We need the piece that joins a drone's arm to its hub and lets the arm fold level through 90°. Origin on the arm's axis at the hub's corner; x outward, y to the folding side, z up.

The hub's fork has a slot 26 high, open towards +y, with its floor at x −3, a cheek at y −15.2 and root radii of 4.2. Its ears end at x 13. An upright 8 mm pin stands at x 5, y 11. The slot's floor is the stop at both ends.

The arm is a 30 mm tube with a 3.1 hole on top at x 38. It must not turn, and must come out when bent. A latch lever, 14 wide, turns on a 4 × 24 pin at x 18, z 22, over a 7.5 mm spring standing at x 27, z 16.5; its paddle reaches out to x 51 at rest and, pressed, stops at x 52.5, z 18. Leads need a 16 mm way at y −3.5. The rotor, at x 508, lifts 130 N.

The rotor puts 65 N m across the hinge pin. A milled 6061 tongue, 25.8 high in the 26 slot, sees 28 MPa at the section through the pin hole and the lead way.

Butt and flank of the tongue both lie 8 mm from the pin, so the same slot floor stops the arm spread and folded. The corner between them is rounded to 9, which brings it within 7.6 mm of the pin, and it turns freely.

The tube sits 35 deep in a 30.05 bore. A slit keel underneath, with three M3 screws, draws the bore shut. A threaded hole on top takes a set screw whose tip stands in the tube's hole and keeps the tube from turning. A bent tube slides out once the keel's screws are loosened and the set screw is backed out. The latch lever lies over the set screw, so it comes off first, with its pin driven out.

A flat rib at z 18 stops the paddle and holds a shallow pocket for the spring. Two lugs, 24 across with a 14.4 slot, carry the lever's pin.

The model, in FreeCAD:

```python
"""Hinge sleeve."""

import math
import FreeCAD as App
import Part
from FreeCAD import Vector

LEAD_IN, SMALL_LEAD_IN = 0.5, 0.3
CLEAR = {3: 3.4, 4: 4.5}
RUNNING_PLAY = 0.05  # on the diameter of a hole that turns on a bought pin
FOLD_PIN_D = 8
EAR_R = 8
FORK_NOSE = 13
FORK_W = 38
FOLD_PIN = FOLD_PIN_X, FOLD_PIN_Y = FORK_NOSE - EAR_R, FORK_W / 2 - EAR_R
FORK_WALL = FOLD_PIN_X - EAR_R
WIRE_WAY_D = 16
WIRE_WAY_Y = -3.5
TONGUE_H, TONGUE_Y, TONGUE_EDGE_R, TONGUE_HUB_R, SHOULDER_X = 25.8, -13.5, 5, 9, 14
SLEEVE_D = 34
SLEEVE_END = 53
SLEEVE_SEAT_X = 18
RIB_W, RIB_TOP, KEEL_W, RIB_BOTTOM = 10, 18, 12, -24
SLEEVE_BOLTS, SLEEVE_BOLT_Z, COUNTERBORE_D = (30, 39, 48), -19.5, 6  # three screws draw the slit keel shut on the tube
SLIT_W = 2
SLIT_X = 23
CLOCK_X = 38
LATCH_X = 18
LATCH_Z = 22
LATCH_PIN_D = 4
LATCH_PIN_L = 24
LUG_R = 4
LUG_BLEND = 8.5
LATCH_PIN_HOLE = LATCH_PIN_D - 0.02
LATCH_SLOT = 14.4
SPRING_X = 27
SPRING_SEAT_D = 8
SPRING_Z0 = 16.5
TUBE_D = 30
X, Y, Z = Vector(1, 0, 0), Vector(0, 1, 0), Vector(0, 0, 1)


def polar(r, angle):
    return r * math.cos(math.radians(angle)), r * math.sin(math.radians(angle))


def tangent(point, centre, r, side):
    """Where a line from the point touches the circle; side 1 turns left about the centre."""
    dx, dy = point[0] - centre[0], point[1] - centre[1]
    x, y = polar(r, math.degrees(math.atan2(dy, dx) + side * math.acos(r / math.hypot(dx, dy))))
    return centre[0] + x, centre[1] + y


def bore(d, start, end):
    """A round cutter from one point to another."""
    way = end - start
    return Part.makeCylinder(d / 2, way.Length, start, way)


def lead_in(d, mouth, way, size=LEAD_IN):
    """A cone that widens along way up to the hole's mouth."""
    return Part.makeCone(d / 2, d / 2 + size, size, mouth - way * size, way)


def symmetric_face(x, right):
    """A face across the x axis from its right side, bottom to top; two points make a line, three an arc."""
    left = [[(-y, z) for y, z in reversed(curve)] for curve in reversed(right)]
    top = [right[-1][-1], left[0][0]]
    bottom = [left[-1][-1], right[0][0]]
    edges = []
    for curve in right + [top] + left + [bottom]:
        points = [Vector(x, y, z) for y, z in curve]
        if len(points) == 3:
            edges.append(Part.Arc(*points).toShape())
        else:
            edges.append(Part.makeLine(*points))
    return Part.Face(Part.Wire(edges))


CLAMP_SEAT_D = TUBE_D + 0.05
COLLAR_END = SHOULDER_X + 2 * LUG_R


def sleeve_section():
    """A round sleeve that runs out into a flat rib above and a keel below."""
    top, bottom = (RIB_W / 2, RIB_TOP), (KEEL_W / 2, RIB_BOTTOM)
    low = tangent(bottom, (0, 0), SLEEVE_D / 2, 1)
    high = tangent(top, (0, 0), SLEEVE_D / 2, -1)
    return symmetric_face(COLLAR_END, [(bottom, low), (low, (SLEEVE_D / 2, 0), high), (high, top)])


def sleeve_collar():
    """The sleeve's root, with the block that the latch's lugs are cut from."""
    bottom = (KEEL_W / 2, RIB_BOTTOM)
    low = tangent(bottom, (0, 0), SLEEVE_D / 2, 1)
    # the blend touches the round sleeve and the block's flank
    reach = SLEEVE_D / 2 + LUG_BLEND
    cy = LATCH_PIN_L / 2 + LUG_BLEND
    cz = math.sqrt(reach**2 - cy**2)
    angle = math.degrees(math.atan2(cz, cy))
    blend_start = polar(SLEEVE_D / 2, angle)
    dy, dz = polar(LUG_BLEND, 180 + angle / 2)
    blend_end = (LATCH_PIN_L / 2, cz)
    return symmetric_face(SHOULDER_X, [
        (bottom, low),
        (low, (SLEEVE_D / 2, 0), blend_start),
        (blend_start, (cy + dy, cz + dz), blend_end),
        (blend_end, (LATCH_PIN_L / 2, LATCH_Z)),
    ])


def tongue():
    """Its butt lies on the slot's floor with the arm spread, its flank with the arm folded."""
    body = Part.makeBox(SHOULDER_X - FORK_WALL, FORK_W / 2 - TONGUE_Y, TONGUE_H,
                        Vector(FORK_WALL, TONGUE_Y, -TONGUE_H / 2))
    hub = [e for e in body.Edges
           if abs(e.CenterOfMass.x - FORK_WALL) < 0.01 and abs(e.CenterOfMass.y - FORK_W / 2) < 0.01]
    body = body.makeFillet(TONGUE_HUB_R, hub)
    flank = [e for e in body.Edges
             if abs(e.CenterOfMass.y - TONGUE_Y) < 0.01 and abs(abs(e.CenterOfMass.z) - TONGUE_H / 2) < 0.01]
    return body.makeFillet(TONGUE_EDGE_R, flank)


def lug_top():
    """The round top of the latch's lugs."""
    y = -LATCH_PIN_L / 2
    start, end = Vector(LATCH_X - LUG_R, y, LATCH_Z), Vector(LATCH_X + LUG_R, y, LATCH_Z)
    arc = Part.Arc(start, Vector(LATCH_X, y, LATCH_Z + LUG_R), end).toShape()
    return Part.Face(Part.Wire([arc, Part.makeLine(end, start)])).extrude(Y * LATCH_PIN_L)


def slit():
    r = SLIT_W / 2
    a, b = Vector(SLEEVE_END, r, 0), Vector(SLIT_X + r, r, 0)
    c, d = Vector(SLIT_X + r, -r, 0), Vector(SLEEVE_END, -r, 0)
    outline = Part.Wire([
        Part.makeLine(a, b),
        Part.Arc(b, Vector(SLIT_X, 0, 0), c).toShape(),
        Part.makeLine(c, d),
        Part.makeLine(d, a),
    ])
    return Part.Face(outline).extrude(Z * RIB_BOTTOM)


sleeve = sleeve_collar().extrude(X * (2 * LUG_R))
sleeve = sleeve.fuse(sleeve_section().extrude(X * (SLEEVE_END - COLLAR_END)))
sleeve = sleeve.fuse(lug_top())
sleeve = sleeve.fuse(tongue()).removeSplitter()

fold_mouth = Vector(*FOLD_PIN, TONGUE_H / 2)
latch_mouth = Vector(LATCH_X, LATCH_PIN_L / 2, LATCH_Z)
cutters = [
    Part.makeBox(2 * LUG_R, LATCH_SLOT, LATCH_Z + LUG_R - RIB_TOP, Vector(SHOULDER_X, -LATCH_SLOT / 2, RIB_TOP)),
    bore(CLAMP_SEAT_D, Vector(SLEEVE_SEAT_X, 0, 0), Vector(SLEEVE_END, 0, 0)),
    lead_in(CLAMP_SEAT_D, Vector(SLEEVE_END, 0, 0), X),
    bore(WIRE_WAY_D, Vector(FORK_WALL, WIRE_WAY_Y, 0), Vector(SLEEVE_END, WIRE_WAY_Y, 0)),
    bore(FOLD_PIN_D + RUNNING_PLAY, fold_mouth - Z * (TONGUE_H + 1), fold_mouth + Z),
    lead_in(FOLD_PIN_D + RUNNING_PLAY, fold_mouth, Z),
    bore(LATCH_PIN_HOLE, latch_mouth - Y * (LATCH_PIN_L + 1), latch_mouth + Y),
    lead_in(LATCH_PIN_HOLE, latch_mouth, Y, SMALL_LEAD_IN),
    bore(SPRING_SEAT_D, Vector(SPRING_X, 0, SPRING_Z0), Vector(SPRING_X, 0, RIB_TOP)),
    bore(3, Vector(CLOCK_X, 0, 0), Vector(CLOCK_X, 0, RIB_TOP)),
    slit(),
]
for x in SLEEVE_BOLTS:
    centre = Vector(x, 0, SLEEVE_BOLT_Z)
    cutters += [
        bore(COUNTERBORE_D, centre + Y * (KEEL_W / 2), centre + Y * (SLEEVE_D / 2)),
        bore(CLEAR[3], centre, centre + Y * (KEEL_W / 2)),
        bore(3, centre, centre - Y * (SLEEVE_D / 2)),
    ]
for cutter in cutters:
    sleeve = sleeve.cut(cutter)

result = sleeve.removeSplitter()
Part.show(result)
```
